A keyed quarter-turn lock in a cabinet door needs the arm that swings under the case's ledge, draws the door's rim down firmly and holds it there. Measured from the door's outer face and the lock's axis, the lock's core has a shoulder 18 mm down and an 8 mm square 2.8 mm long beyond it, tapped M5 for the screw and washer that clamp the arm, the underside of the 1.5 mm steel ledge lies 23.5 mm down, the ledge's inner edge is 26.5 mm away, and the wall behind it 48.5 mm. Seen from outside, the arm turns anticlockwise to lock, from lying along that wall to pointing at it. The door has no gasket to take up slack and may stand about 1 mm high when the key is turned; the lock works indoors, and 3,000 arms a year are wanted.

The arm has to reach a ledge that lies 5.5 mm lower than the lock's shoulder, and still pull upward. It is a 16 mm wide strip of 3 mm S235, laser-cut, cranked, ground on one edge and zinc plated.

The crank drops the arm by 5.5 mm between 13 and 23 mm from the axis, so it is level again before the ledge begins at 26.5 mm. The arm reaches 46 mm, which uses most of the ledge and stays 2.5 mm off the wall.

The tip is bent about 1° further than it sits. Free, it stands 0.4 mm too high, so it springs against the ledge and takes up the slack. To get under with that interference, the leading edge has a 15° ramp, 1.5 mm deep. This leaves 1.1 mm for a door that is not quite down.

An 8.3 mm square hole fits the core and takes the turning force. Both ends are rounded.

CAD program (FreeCAD, mm):

```python
"""Lock cam. A ramp on the leading edge takes it under the ledge."""

import math

import FreeCAD as App
import Part
from FreeCAD import Vector

WALL_H = 218
SHEET = 1.5
BACK_T = 2
BACK = 54  # underside of the case's back plate
FLOOR = BACK + BACK_T
TOP = FLOOR + WALL_H
DOOR_DEPTH = 22
DOOR_TOP = TOP + DOOR_DEPTH  # the door's outer face, with its rim on the ledge
LOCK_DEPTH = 18
CAM_T = 3
CAM_W = 16
CAM_REACH = 46
CAM_FACE = TOP - SHEET - DOOR_TOP
RAMP_FROM, RAMP_DROP, RAMP_ANGLE = 27, 1.5, 15
PLAY = 0.3


def normal(d):
    """Square to a direction in the XZ plane."""
    return Vector(-d.z, 0, d.x)


def folded(path, t=SHEET, radius=None):
    """Section of a sheet that is folded along its middle line; the inside radius is t unless given."""
    r = (radius or t) + t / 2
    points = [Vector(x, 0, z) for x, z in path]
    edges = []
    # out along one face of the sheet, back along the other
    for run in (points, points[::-1]):
        first = (run[1] - run[0]).normalize()
        last = (run[-1] - run[-2]).normalize()
        start = run[0] + normal(first) * (t / 2)
        for a, b, c in zip(run, run[1:], run[2:]):
            u, v = (b - a).normalize(), (c - b).normalize()
            half = u.getAngle(v) / 2
            setback = r * math.tan(half)
            bend_start = b - u * setback + normal(u) * (t / 2)
            bend_end = b + v * setback + normal(v) * (t / 2)
            middle = b + (v - u).normalize() * (r / math.cos(half) - r) + normal((u + v).normalize()) * (t / 2)
            edges.append(Part.makeLine(start, bend_start))
            edges.append(Part.Arc(bend_start, middle, bend_end).toShape())
            start = bend_end
        end = run[-1] + normal(last) * (t / 2)
        edges.append(Part.makeLine(start, end))
        edges.append(Part.makeLine(end, run[-1] - normal(last) * (t / 2)))
    return Part.Face(Part.Wire(edges))


def cam_blank():
    """Cranked, and drawn as it sits when locked; free, its tip stands 0.4 nearer the door and so pulls it tight."""
    root, tip = -LOCK_DEPTH - CAM_T / 2, CAM_FACE - CAM_T / 2
    section = folded([(9, root), (-13, root), (-23, tip), (-CAM_REACH, tip)], CAM_T)
    blank = section.translated(Vector(0, -CAM_W / 2, 0)).extrude(Vector(0, CAM_W, 0))
    corners = [
        e for e in blank.Edges
        if abs(abs(e.CenterOfMass.y) - CAM_W / 2) < 0.01
        and min(abs(e.CenterOfMass.x - 9), abs(e.CenterOfMass.x + CAM_REACH)) < 0.01
    ]
    blank = blank.makeFillet(7, corners)
    square = 8 + PLAY
    return blank.cut(Part.makeBox(square, square, 60, Vector(-square / 2, -square / 2, -30)))


ramp = Part.makeBox(CAM_REACH, CAM_W, CAM_T, Vector(-CAM_REACH, -CAM_W / 2, 0))
place = App.Placement(
    Vector(-RAMP_FROM, -CAM_W / 2, CAM_FACE - RAMP_DROP),
    App.Rotation(Vector(1, 0, 0), RAMP_ANGLE),
)

result = cam_blank().cut(ramp.transformed(place.toMatrix()))
Part.show(result)
```
